A glass lens has to be carried in the moving steel platform of a camera's lens-shifting stage. Heights are from the camera's rear seating face, z = 0; its front face is z = 7.

- Lens: Ø27.8 mm, flats 26.8 x 24.3 mm, corners R2.9, edge 3.2 mm thick. Its flat side faces forward at z = 6.2. It goes in from behind and is held by soft silicone, 1.2 mm thick.
- Platform: opening Ø32.1 mm, flats 31.1 x 28.6 mm, corners R5.05; rear face at z = 0.9, which sets focus.
- A fixed cover behind has an opening of 32.9 x 30.4 mm over its flats; the platform moves 15 µm in X and Y.
- Neither camera face may be touched.
- At least 23 x 20 mm stays clear for light, with little stray reflection.
- A 40 g filter may be glued on in front; steps reach 94 m/s².
- -20 to 80 °C, 500 a year.

Low moving mass and a black surface point to 6061 aluminium, milled and black anodised. The barrel is 6.6 mm long, which leaves 0.2 mm to each camera face, and its 0.9 mm wall leaves room for the silicone.

A flange 0.5 mm wide and 0.7 mm thick stops on the platform's rear face. The lens rests on the inner 0.6 mm of a shoulder at the other end, and the opening inside it is 25.6 x 23.1 mm. Flange, barrel, shoulder and nibs are cut in one set-up, with a T-slot cutter reaching under the flange, so lens height and tilt do not depend on reclamping.

Four nibs centre the lens with 0.04 mm of play each. From 20 to -20 °C the aluminium closes on the glass by about 0.009 mm a side, so it does not pinch. The nibs are only 1.5 mm high, so behind them the silicone forms an unbroken ring. Their R1.75 roots let a 3 mm cutter through.

CAD program (build123d, mm):

```python
"""Lens holder. z = 0 is its rear end, 0.2 mm in front of the camera's rear seating face; z points forward."""

from build123d import *

FRAME_T = 7
DECK_DEPTH = 0.9
SMALL_EDGE = 0.15
HOLDER = (32, 31, 28.5, 5)
HOLDER_WALL, HOLDER_LIP, LIP_T = 0.9, 2.7, 0.6
HOLDER_SUNK = 0.2  # both ends stay this far inside the two camera faces, so that neither face touches what moves
HOLDER_H = FRAME_T - 2 * HOLDER_SUNK
FLANGE_W, FLANGE_T = 0.5, DECK_DEPTH - HOLDER_SUNK  # it lies on the platform's rear face and sets focus and tilt
BOND_W = 1.2  # silicone of 55 Shore A
NIB_W, NIB_H, NIB_R, LENS_PLAY = 1.5, 1.5, 1.75, 0.04  # a nib on each flat centres the lens


def flatted(grow=0):
    """The holder's outline, a circle with four flats, grown all round."""
    d, across_x, across_y, r = HOLDER
    with BuildSketch() as s:
        Circle(d / 2 + grow)
        Rectangle(across_x + 2 * grow, across_y + 2 * grow, mode=Mode.INTERSECT)
        fillet(s.vertices(), r + grow)
    return s.sketch


def lens_nest():
    """The holder's bore with its four nibs."""
    x, y = HOLDER[1] / 2 - HOLDER_WALL, HOLDER[2] / 2 - HOLDER_WALL
    bore, nib = flatted(-HOLDER_WALL), BOND_W - LENS_PLAY
    with BuildSketch() as s:
        add(bore)
        with Locations(Pos(0, y), Pos(0, -y), Pos(x, 0) * Rot(Z=90), Pos(-x, 0) * Rot(Z=90)):
            SlotCenterToCenter(NIB_W, 2 * nib, mode=Mode.SUBTRACT)
        fillet([v for v in s.vertices() if abs(min(abs(v.X), abs(v.Y)) - NIB_W / 2 - nib) < 0.01], NIB_R)
    return s.sketch


barrel, flange, bore, aperture = (flatted(grow) for grow in (0, FLANGE_W, -HOLDER_WALL, -HOLDER_LIP))
nest, shoulder = lens_nest(), HOLDER_H - LIP_T
with BuildPart() as p:
    extrude(barrel, HOLDER_H)
    extrude(flange, FLANGE_T)
    extrude(aperture, HOLDER_H, mode=Mode.SUBTRACT)
    extrude(nest, shoulder, mode=Mode.SUBTRACT)
    extrude(bore, shoulder - NIB_H, mode=Mode.SUBTRACT)
    levels = p.edges().group_by(Axis.Z)
    chamfer(levels[0] + levels[-1], SMALL_EDGE)

result = p.part
```
